One housing carries a servo motor's holding brake, rear bearing and encoder, 50,000 times a year. From its joint face it enters a 56 mm bore by 3.5 mm, sealed by a 1 mm O-ring, held by M3 screws at (26.6, 16.6) and each quarter turn and clocked by a 2 mm dowel at (26.6, -16.6); the brake, 50 mm across, ends at 24.5 mm, held from behind by three M2.5 screws and clocked by a 2 mm dowel, all at radius 21 mm; there a 26 x 8 mm bearing begins, the encoder's plate sits at 34 mm on three M2.5 screws and two 2 mm dowels, all at radius 17 mm, and a cover with a 50 x 1.5 mm O-ring, on M2.5 screws at (14, 25) and each quarter turn, closes it at 44.5 mm. The encoder socket, 20.6 x 11.6 mm, lies 31.9 mm above the axis, 30.5 mm back and 19 mm to the side, on two M2 screws 16.8 mm apart, with four more M2 holes, 16.4 x 7.8 mm apart, for the cable's plug; loads are 159 N rearward and 67 N across at the bearing and 1.8 N m from the brake, in coolant splash, flush with a 60 mm body, with the earth lead ending inside.

Brake, bearing and encoder must share one axis, so one 3 mm wall carries all three. A380 is die-cast, then turned. Spigot, joint face, brake seat and bearing seat are all cut from the front in one clamping, which keeps them concentric.

The bearing goes in from the front against a lip with a 22 mm bore, which takes the 159 N; the brake's back shuts it in. Three studs for the encoder's screws and two for its dowels rise from the wall and are faced together with the bearing boss at 34 mm.

The encoder socket stands on a lug with a sloping underside. A passage leads from its gasket recess down into the encoder's room. The tie screws sit in corner pockets outside the O-ring, on 5 mm ears. Paint keeps the outside from corroding, with seats, joint face and earth boss masked so that they stay true and conduct.

The part in CadQuery (millimetres):

```python
"""Rear housing.

Z runs from its joint face to the rear, and Y up. A size that ends in _AT is a station
from the motor's flange face, which lies 70 in front of the joint face.
"""

import cadquery as cq
from math import atan2, cos, degrees, hypot, radians, sin, tan

FRAME = 60
BOLT_CIRCLE = 70
BOLT_XY = BOLT_CIRCLE / 2 * cos(radians(45))
SCALLOP_R, FLARE = 5, 2
JOINT_AT, BACK_AT = 70, 114.5
STOCK, CAST_R = 0.4, 0.5  # on the machined faces of castings and in their corners
REAR_BEARING, ABUTMENT_D, SEAT_LEAD_IN = (10, 26, 8), 22, 0.8
WALL_AT, WALL_T = 94.5, 3  # the wall that carries rear bearing, brake and encoder
LIP_AT = WALL_AT + REAR_BEARING[2]
SPIGOT_L = 3.5
SPIGOT_PLAY = 0.03
CORD_GROOVE_D = 54.4
CORD_GROOVE_W = 1.4
DOWEL_D, DOWEL_L, DOWEL_IN, DOWEL_HOLE = 2, 8, 5, 2.1
STATOR_D = 56
BRAKE_D = 50
MOUNT_R = 21
MOUNT_ANGLE = 15
BRAKE_DOWEL_ANGLE = 285
EAR_T, TIE_XY, TIE_POCKET_R = 5, (26.6, 16.6), 3.5
JOINT_DOWEL_XY = (TIE_XY[0], -TIE_XY[1])
BULGE_Y, BULGE_R = 26.5, 1.2
LUG_TOP, LUG_LIP, LUG_ROOT, LUG_R = 31.9, 25.3, 21.4, 2.5
BRAKE_ROOM_D, BRAKE_SEAT_D, BRAKE_SEAT_L, ENCODER_ROOM_D = 52, 50.15, 2.5, 49.4
REAR_BOSS_D, SHIELD_AT, STUD_R, STUD_D = 31.5, 104, 17, 5.6
EARTH_R, EARTH_ANGLE, EARTH_AT, EARTH_FACE = 20.5, 215, 100, 6
EARTH_WAY_R, EARTH_WAY_D = 20.4, 6  # the ring lug passes through it
COVER_XY = (14, 25)
COVER_GROOVE_BORE = 50.4
COVER_GROOVE_W = 1.85
COVER_GROOVE_DEPTH = 1.15
HARNESS_ANGLE = 240
SIGNAL_X = 19
SIGNAL_AT = 100.5
SIGNAL_BASE = (20.6, 11.6)
SIGNAL_SCREWS = 16.8
SIGNAL_PLUG_HOLES = (16.4, 7.8)
PAD_FITTED = 0.95
PAD_ROOM = 0.6
PAD_R = 2
WAY_R = 1.5
SIGNAL_PAD = (12, 9)
CHUTE = [(0, 0, 9.4, 6.2), (4, 0, 9.2, 6), (9, 1.1, 6.8, 5.8), (13, 1.1, 6.6, 5.6), (19, 1.1, 6.3, 5.3)]  # the harness plug passes it edgewise
CLEAR = {2: 2.2, 2.5: 2.7, 3: 3.4}
PITCH = {2: 0.4, 2.5: 0.45, 3: 0.5, 5: 0.8}
COVER_DEPTH = 5
STUD_DEPTH = 6
LUG_DEPTH = 4
REAM_STOCK, REAM_ROOM = 0.1, 0.7  # on the diameter of a dowel's hole, and drilled below it


def polar(r, angle):
    return r * cos(radians(angle)), r * sin(radians(angle))


def ring_of(r, count, start=0):
    return [polar(r, start + 360 * k / count) for k in range(count)]


def four_times(point):
    """A point and its copies at each quarter turn."""
    return ring_of(hypot(*point), 4, degrees(atan2(point[1], point[0])))


def grid(width, length, x=0, y=0):
    return [(x + i * width / 2, y + j * length / 2) for i in (-1, 1) for j in (-1, 1)]


def run(length, angle):
    """How far a face of that length leans at that angle."""
    return length * tan(radians(angle))


def level(z):
    return cq.Workplane("XY", origin=(0, 0, z))


def outline(*points):
    """A closed outline of (x, y); a third number rounds that corner."""
    corners = [cq.Vector(p[0], p[1], 0) for p in points]
    face = cq.Face.makeFromWires(cq.Wire.makePolygon(corners, close=True))
    for x, y, radius in (p for p in points if len(p) == 3):
        corner = min(face.Vertices(), key=lambda v: hypot(v.X - x, v.Y - y))
        face = face.fillet2D(radius, [corner])
    return face.outerWire()


def rounded_rect(width, length, radius, x=0):
    corners = ((-1, -1), (1, -1), (1, 1), (-1, 1))
    return outline(*[(x + i * width / 2, j * length / 2, radius) for i, j in corners])


def drawn(wire, workplane):
    """The workplane with that outline on it, ready to extrude or revolve."""
    return workplane.add(wire.moved(workplane.plane.location)).toPending()


def turned(*points):
    """A closed outline of (radius, z), revolved about Z; a third number rounds that corner."""
    return drawn(outline(*points), cq.Workplane("XZ")).revolve(360, (0, 0, 0), (0, 1, 0))


def copies(tool, places, workplane):
    """The tool at each of those places on the workplane."""
    return workplane.pushPoints(places).eachpoint(lambda loc: tool.val().moved(loc), True)


def drilled_depth(d, depth):
    return depth + 2.5 * PITCH[d]


def tapped_hole(d, depth):
    """A blind tapped hole that runs from z = 0 down: thread, core hole and the drill's point."""
    core, floor = (d - PITCH[d]) / 2, drilled_depth(d, depth)
    return turned((0, 0), (d / 2, 0), (d / 2, -depth), (core, -depth), (core, -floor), (0, -floor - run(core, 20)))


def blind_hole(d, depth):
    """A drilled hole that runs from z = 0 down."""
    return turned((0, 0), (d / 2, 0), (d / 2, -depth), (0, -depth - run(d / 2, 20)))


def dowel_seat():
    """A reamed hole that runs from z = 0 down."""
    reamed = level(0).circle(DOWEL_D / 2).extrude(-DOWEL_IN)
    return reamed.union(blind_hole(DOWEL_D - REAM_STOCK, DOWEL_IN + REAM_ROOM))


def corner_cut(centre, radius):
    """A corner taken out toward +X and +Y, round about centre, with flanks that open for the dies."""
    back = radius / sin(radians(45 + FLARE)) * cos(radians(45))
    x, y, far = centre[0] - back, centre[1] - back, 16
    return cq.Face.makeFromWires(
        outline((x, y, radius), (x + far, y - run(far, FLARE)), (x + far, y + far), (x - run(far, FLARE), y + far)))


def body_outline(pockets=False, bulge=False):
    """The square with its four scallops; behind the ears also the pockets of the tie screws, and from the lug on the bulge for the harness."""
    cuts = []
    for quarter in range(4):
        if bulge and quarter == 0:
            corners = [corner_cut((BOLT_XY - SCALLOP_R + BULGE_R, BULGE_Y + BULGE_R), BULGE_R)]
        else:
            corners = [corner_cut((BOLT_XY, BOLT_XY), SCALLOP_R)]
        if pockets:
            corners.append(corner_cut(TIE_XY, TIE_POCKET_R))
        cuts += [c.rotate(cq.Vector(0, 0, 0), cq.Vector(0, 0, 1), 90 * quarter) for c in corners]
    return cq.Face.makePlane(FRAME, FRAME).cut(*cuts).Faces()[0].outerWire()


def top_plane(x, height, station):
    """A plane that faces up, with its y toward the rear."""
    return cq.Plane(origin=(x, height, station), xDir=(-1, 0, 0), normal=(0, 1, 0))


def lead_way(levels):
    """A passage for leads, from z = 0 toward +Z."""
    sections = [
        rounded_rect(width, length, WAY_R, offset_x).moved(cq.Location(cq.Vector(0, 0, depth)))
        for depth, offset_x, width, length in levels
    ]
    return cq.Workplane(obj=cq.Solid.makeLoft(sections, True))


def pad_recess(pad):
    recess = rounded_rect(pad[0] + PAD_ROOM, pad[1] + PAD_ROOM, PAD_R + PAD_ROOM / 2)
    return drawn(recess, level(0)).extrude(PAD_FITTED, taper=2)


def rear_z(station):
    """The rear housing's origin lies in its joint face."""
    return station - JOINT_AT


def lug_plan():
    """The lug from above; it narrows outward for the side slide."""
    half_x, half_y = SIGNAL_BASE[0] / 2, SIGNAL_BASE[1] / 2
    root = half_y + run(SIGNAL_BASE[0], 1.5)
    return outline((-half_x, -half_y, 1.5), (half_x, -root, 1.5), (half_x, root, 1.5), (-half_x, half_y, 1.5))


def chute():
    """The gasket's recess in the lug, and the harness's way from there into the encoder's room"""
    way = pad_recess(SIGNAL_PAD).union(lead_way(CHUTE).translate((0, 0, PAD_FITTED)))
    way = way.rotate((0, 0, 0), (1, 0, 0), 180)
    return cq.Workplane(obj=way.val().moved(top_plane(SIGNAL_X, LUG_TOP, rear_z(SIGNAL_AT)).location))


def board_holes(turn=0):
    """For the screws of shield, carrier and encoder board, whose +X points to the harness."""
    return ring_of(STUD_R, 3, turn + 60)


def board_dowels(turn=0):
    return ring_of(STUD_R, 2, turn + 90)


def rear_room():
    """What the cores leave hollow in the rear housing: the brake's room and the bearing seat in front, the encoder's room behind"""
    back, wall, floor, lip = rear_z(BACK_AT) + STOCK, rear_z(WALL_AT), rear_z(WALL_AT) + WALL_T, rear_z(LIP_AT) - STOCK
    top, front, step = rear_z(SHIELD_AT) + STOCK, -SPIGOT_L, wall - BRAKE_SEAT_L
    room, seat, boss = BRAKE_ROOM_D / 2, REAR_BEARING[1] / 2, REAR_BOSS_D / 2
    return turned(
        (0, front), (room, front), (room - run(step - front, 1.8), step), (BRAKE_D / 2 - 0.25, step + 0.3), (BRAKE_D / 2 - 0.45, wall - STOCK), (seat - 0.25, wall - STOCK),
        (seat - 0.7, lip), (ABUTMENT_D / 2 - 0.55, lip), (ABUTMENT_D / 2 - 0.3, top), (boss, top), (boss + 0.4, floor, 1),
        (ENCODER_ROOM_D / 2 - run(back - floor, 1), floor, CAST_R), (ENCODER_ROOM_D / 2, back), (0, back))


def rear_casting():
    """The rear housing as it leaves the die."""
    back, floor = rear_z(BACK_AT) + STOCK, rear_z(WALL_AT) + WALL_T
    top, lug_z, front = rear_z(SHIELD_AT) + STOCK, rear_z(SIGNAL_AT), -SPIGOT_L
    lug_edge, pocket = SIGNAL_X + SIGNAL_BASE[0] / 2, TIE_XY[0] - TIE_POCKET_R
    # ears, pocketed body, bulge and spigot
    casting = (
        drawn(body_outline(), level(-STOCK)).extrude(EAR_T + STOCK)
        .union(drawn(body_outline(True), level(EAR_T)).extrude(lug_z - EAR_T))
        .union(drawn(body_outline(True, True), level(lug_z)).extrude(back - lug_z))
        .union(turned(
            (0, front), (STATOR_D / 2 + STOCK, front), (STATOR_D / 2 + STOCK + 0.15, -STOCK, CAST_R), (STATOR_D / 2 + 1.3, -STOCK), (0, 1)))
    )
    # lug of the encoder socket, blending into its sloping underside
    under = outline(
        (pocket - 0.1, 0), (FRAME, 0), (FRAME, FRAME), (lug_edge, FRAME), (lug_edge, LUG_LIP, LUG_R), (pocket - 0.1, LUG_ROOT))
    lug = (
        drawn(lug_plan(), cq.Workplane(top_plane(SIGNAL_X, LUG_TOP, lug_z))).extrude(-14)
        .cut(drawn(under, level(lug_z)).extrude(10, both=True))
    )
    casting = casting.union(lug).cut(rear_room())
    # studs for the encoder's screws and dowels, and the earth boss
    stud_l = top - floor + 0.5
    stud = turned((0, 0), (STUD_D / 2 + 0.4, 0), (STUD_D / 2, stud_l), (0, stud_l))
    earth_boss = (
        cq.Workplane()
        .rect(ENCODER_ROOM_D / 2 - REAR_BOSS_D / 2 + 2, EARTH_FACE + 0.4)
        .extrude(rear_z(EARTH_AT) + STOCK - floor + 0.5, taper=4)
        .rotate((0, 0, 0), (0, 0, 1), EARTH_ANGLE)
        .translate((*polar(EARTH_R, EARTH_ANGLE), floor - 0.5))
    )
    return (
        casting
        .union(copies(stud, board_holes(HARNESS_ANGLE) + board_dowels(HARNESS_ANGLE), level(floor - 0.5)))
        .union(earth_boss)
        .cut(chute())
    )


def lug_holes():
    """Two for the socket's own screws, and four for those of the cable's plug."""
    return [(side * SIGNAL_SCREWS / 2, 0) for side in (-1, 1)] + grid(*SIGNAL_PLUG_HOLES)


def wall_holes():
    """Diameter and places: for the brake's screws, for its dowel, and for the earth lead."""
    return [(CLEAR[2.5], ring_of(MOUNT_R, 3, MOUNT_ANGLE)), (DOWEL_HOLE, [polar(MOUNT_R, BRAKE_DOWEL_ANGLE)]), (EARTH_WAY_D, [(0, EARTH_WAY_R)])]


spigot, seat, wall, lip = (STATOR_D - SPIGOT_PLAY) / 2, REAR_BEARING[1] / 2, rear_z(WALL_AT), rear_z(LIP_AT)
top, back, brake_seat, earth = rear_z(SHIELD_AT), rear_z(BACK_AT), BRAKE_SEAT_D / 2, (*polar(EARTH_R, EARTH_ANGLE), rear_z(EARTH_AT))

housing = rear_casting()
# turned from the front: spigot with the O-ring's groove, and joint face
housing = housing.cut(turned(
    (spigot - 0.5, -SPIGOT_L), (FRAME, -SPIGOT_L), (FRAME, 0), (CORD_GROOVE_D / 2, 0), (CORD_GROOVE_D / 2, -CORD_GROOVE_W),
    (spigot, -CORD_GROOVE_W), (spigot, 0.5 - SPIGOT_L)))
# brake seat and bearing seat, also from the front; and from the rear: the top of the bearing boss, and the cover's face
housing = housing.cut(turned(
    (0, wall - 4), (brake_seat, wall - 4), (brake_seat, wall), (seat + SEAT_LEAD_IN, wall), (seat, wall + SEAT_LEAD_IN), (seat, lip), (ABUTMENT_D / 2, lip),
    (ABUTMENT_D / 2, top), (STUD_R + STUD_D, top), (STUD_R + STUD_D, back), (FRAME, back), (FRAME, back + 1), (0, back + 1)))
# milled: the groove of the cover's O-ring, and a bare face for the earth lug
housing = housing.cut(
    level(back).circle(COVER_GROOVE_BORE / 2 + COVER_GROOVE_W).circle(COVER_GROOVE_BORE / 2).extrude(-COVER_GROOVE_DEPTH))
housing = housing.cut(
    cq.Workplane("XY", origin=earth).slot2D(2 * EARTH_FACE, EARTH_FACE, EARTH_ANGLE + 90).extrude(1))
housing = housing.cut(cq.Workplane("XY", origin=earth).circle(3 / 2).extrude(-(EARTH_AT - WALL_AT + 1)))
housing = housing.cut(level(EAR_T).pushPoints(four_times(TIE_XY)).circle(CLEAR[3] / 2).extrude(-(EAR_T + 1)))
housing = housing.cut(
    blind_hole(DOWEL_HOLE, DOWEL_L - DOWEL_IN + 1).rotate((0, 0, 0), (1, 0, 0), 180).translate((*JOINT_DOWEL_XY, 0)))
for d, places in wall_holes():
    housing = housing.cut(level(wall).pushPoints(places).circle(d / 2).extrude(WALL_T + 1))
housing = (
    housing
    .cut(copies(tapped_hole(2.5, COVER_DEPTH), four_times(COVER_XY), level(back)))
    .cut(copies(tapped_hole(2.5, STUD_DEPTH), board_holes(HARNESS_ANGLE), level(top)))
    .cut(copies(dowel_seat(), board_dowels(HARNESS_ANGLE), level(top)))
    .cut(copies(tapped_hole(2, LUG_DEPTH), lug_holes(), cq.Workplane(top_plane(SIGNAL_X, LUG_TOP, rear_z(SIGNAL_AT)))))
)

result = housing
```
